- Encloses the 400 V electrics at one end of a bench heater. A separate cover closes rear and top for service.
- Datum: the bare core leg's axis, and the bench. The leg's face is 35 mm behind the axis.
- Base: floor 30 mm high, M5 threads 62 and 135 mm behind, ±109 mm sideways. Its walls, ±76 mm, rise to 97 mm at the front. Beyond them, fins 90 mm high end 44 mm behind the axis; their roots, out to ±89 mm, reach up to 3 mm farther back.
- Cover: lies 301.5 mm high, with M4 screws 114 mm behind, ±58 mm.
- Near side: breaker, cut-out 35 × 18 mm, M3 screws 42 mm apart, 93 mm behind, 115 mm high.
- Far side: M25 gland, 112 mm behind, 122 mm high.
- Warm air must leave high up; it enters by 24 floor holes of 10 mm.
- The arms in front lean inward by 10.5°.
- Room: 320 mm wide, 355 mm high under the slide.
- It must be earthed. 400 a year.

Front wall and both sides are one piece of 1.5 mm DC01, laser-cut and bent. Rear and top stay open, so one cover gives access to the electrics. The sides lean 10.5°, like the arms.

Flanges turn inward at the foot for the four M5 screws and at the top for the cover, whose M4 threads are clinch nuts. The flanges are bent first and the upright corners last. Each corner bend starts 9 mm above the foot, so that the punch passes the flange.

The front wall is cut out over the base. It clears the walls by 1.5 mm and the fins by 2 mm, and farther out runs down behind them.

Twelve slots of 56 × 4 mm, high on the far side, let the air out. Their 2,600 mm² exceeds the inlets' 1,900 mm², so they don't throttle the draught.

The edges are brushed, and the hood is powder-coated with its earth points masked.

The model, in CadQuery:

```python
"""Hood. Its edges are broken up to the reliefs of the two upright corners."""

import cadquery as cq
from math import cos, radians, sin, tan

NEAR, FAR = -1, 1
SIDES = (NEAR, FAR)
FRONT = (1, 0, 0)
CLEARANCE = {3: 3.4, 4: 4.5, 5: 5.5, 6: 6.6, 8: 9}
CLINCH_HOLE = 5.4
STUD_HOLE = 5
KNEE = 30
BASE_TOP = 97
LEAN = 10.5  # of the arms' and the hood's sides
SLOPE = tan(radians(LEAN))
SHEET_BREAK = 0.3
BASE_HALF = 76
FIN_TOP = 90
HOOD_SEAT_Y, HOOD_SEAT_R = BASE_HALF + 3, 10  # from here outward floor and fins are milled
HOOD_T, HOOD_BEND = 1.5, 1.5
HOOD_X0, HOOD_X1, HOOD_TOP_X, HOOD_KNEE, HOOD_TOP, HOOD_HALF = -152, -45, -124, 164, 303, 84
HOOD_TOP_FLANGE, HOOD_FOOT_FLANGE, HOOD_FOOT_HOLE, HOOD_RELIEFS = 48, 100, 6.5, (9, 3.5)
HOOD_GATE = ((BASE_HALF + 2, BASE_TOP + 1.5), (HOOD_SEAT_Y + HOOD_SEAT_R, FIN_TOP + 2))  # over the base's walls and the fins' roots
TOP_SCREWS = [(-114, side * 58) for side in SIDES]
HOOD_SCREWS = [(x, side * 109) for x in (-135, -62) for side in SIDES]
SWITCH_X = -93
SWITCH_Z = 115
SWITCH_HOLE = (35, 18)
SWITCH_PITCH = 42
GLAND_X = -112
GLAND_Z = 122
GLAND_THREAD = 25
OUTLET_X, OUTLET_Z, OUTLET, OUTLETS, OUTLET_PITCH = -88, 240, (56, 4), 12, 8  # for air
HOOD_STUDS = [(side * 117, 58) for side in SIDES]


def hood_half(z):
    return HOOD_HALF + (HOOD_TOP - z) * SLOPE


def flank(side, x, half, z):
    """A plane on a leaning side, its z pointing out."""
    return cq.Plane(origin=(x, side * half, z), xDir=FRONT, normal=(0, side, SLOPE))


SWITCH_PLANE = flank(NEAR, SWITCH_X, hood_half(SWITCH_Z), SWITCH_Z)
GLAND_PLANE = flank(FAR, GLAND_X, hood_half(GLAND_Z), GLAND_Z)
COVER_SLOPE = (HOOD_TOP_X - HOOD_X0) / (HOOD_TOP - HOOD_KNEE)


def bent_hood():
    """Front wall and two leaning sides in one sheet, with flanges turned in at top and bottom."""
    bend, top, rear = HOOD_BEND + HOOD_T, HOOD_TOP - HOOD_T, HOOD_X0 + HOOD_T + 0.2
    lean = radians(LEAN)
    length = (top - KNEE) / cos(lean)
    inset = bend / cos(lean)

    # one side with its two flanges
    outer = [(-hood_half(z), z) for z in (top, KNEE)]
    inner = [(HOOD_T / cos(lean) - hood_half(z), z) for z in (KNEE + HOOD_T, top - HOOD_T)]
    depth = HOOD_X1 - bend - 0.5 - rear
    hood = (
        cq.Workplane("YZ", origin=(rear, 0, 0))
        .polyline([
            (-HOOD_TOP_FLANGE, top), *outer, (-HOOD_FOOT_FLANGE, KNEE),
            (-HOOD_FOOT_FLANGE, KNEE + HOOD_T), *inner, (-HOOD_TOP_FLANGE, top - HOOD_T),
        ])
        .close()
        .extrude(depth)
    )
    for points, radius in ((inner, HOOD_BEND), (outer, bend)):
        for y, z in points:
            hood = hood.edges("|X").edges(cq.selectors.NearestToPointSelector((rear + depth / 2, y, z))).fillet(radius)
    hood = hood.cut(
        cq.Workplane("XZ")
        .polyline([
            (rear, HOOD_KNEE),
            (rear + (top - 8 - HOOD_KNEE) * COVER_SLOPE, top - 8),
            (HOOD_TOP_X + bend, top - bend),
            (HOOD_TOP_X + bend, HOOD_TOP),
            (rear, HOOD_TOP),
        ])
        .close()
        .extrude(2 * HOOD_HALF)
    )

    # the upright bend, between the reliefs at its ends; the lower one lets the punch pass the foot flange
    corner = cq.Plane(
        origin=(HOOD_X1, HOOD_RELIEFS[0] * sin(lean) - hood_half(KNEE), KNEE + HOOD_RELIEFS[0] * cos(lean)),
        xDir=FRONT,
        normal=(0, SLOPE, 1),
    )
    half_way = cos(radians(45))
    upright = (
        cq.Workplane(corner)
        .moveTo(-bend - 1, 0)
        .lineTo(-bend, 0)
        .threePointArc((-bend + bend * half_way, bend - bend * half_way), (0, bend))
        .lineTo(-HOOD_T, bend)
        .threePointArc((-bend + HOOD_BEND * half_way, bend - HOOD_BEND * half_way), (-bend, HOOD_T))
        .lineTo(-bend - 1, HOOD_T)
        .close()
        .extrude(length - sum(HOOD_RELIEFS))
    )

    low, high, ((gate, lintel), (root, step)) = KNEE + HOOD_T, top - 0.2, HOOD_GATE
    front = (
        cq.Workplane("YZ", origin=(HOOD_X1 - HOOD_T, 0, 0))
        .polyline([
            (0, lintel), (-gate, lintel), (-gate, step), (-root, step), (-root, low),
            (inset - hood_half(low), low), (inset - hood_half(high), high), (0, high),
        ])
        .close()
        .extrude(HOOD_T)
    )
    hood = hood.union(upright).union(front)
    hood = hood.union(hood.mirror("XZ"))

    top_holes = cq.Workplane("XY", origin=(0, 0, top - bend)).pushPoints(TOP_SCREWS).circle(CLINCH_HOLE / 2).extrude(bend)
    foot_holes = cq.Workplane("XY", origin=(0, 0, KNEE)).pushPoints(HOOD_SCREWS).circle(HOOD_FOOT_HOLE / 2).extrude(bend)
    stud_holes = cq.Workplane("YZ", origin=(HOOD_X1 - bend, 0, 0)).pushPoints(HOOD_STUDS).circle(STUD_HOLE / 2).extrude(bend)
    switch = (
        cq.Workplane(SWITCH_PLANE)
        .rect(*SWITCH_HOLE)
        .rarray(SWITCH_PITCH, 1, 2, 1)
        .circle(CLEARANCE[3] / 2)
        .extrude(bend, both=True)
    )
    gland = cq.Workplane(GLAND_PLANE).circle(GLAND_THREAD / 2 + 0.25).extrude(bend, both=True)
    outlets = (
        cq.Workplane(flank(FAR, OUTLET_X, hood_half(OUTLET_Z), OUTLET_Z))
        .rarray(1, OUTLET_PITCH, 1, OUTLETS)
        .slot2D(*OUTLET)
        .extrude(bend, both=True)
    )
    return hood.cut(top_holes).cut(foot_holes).cut(stud_holes).cut(switch).cut(gland).cut(outlets)


relief = 2 * HOOD_T + 2


def broken(edge):
    """Whether an edge of the sheet's faces is broken: not round holes, bend lines or the upright corners."""
    if edge.IsClosed() or abs(edge.Length() - HOOD_T) <= 0.05:
        return False
    point = edge.Center()
    reach = hood_half(point.z) - abs(point.y)
    at_flange = not KNEE + relief < point.z < HOOD_TOP - HOOD_T - relief
    if at_flange and reach < relief and abs(edge.tangentAt(0).x) > 0.99:
        return False  # a bend line
    return point.x < HOOD_X1 - relief or (reach > relief and point.x > HOOD_X1 - 2 * HOOD_T)


result = bent_hood().edges().filter(broken).chamfer(SHEET_BREAK)
```
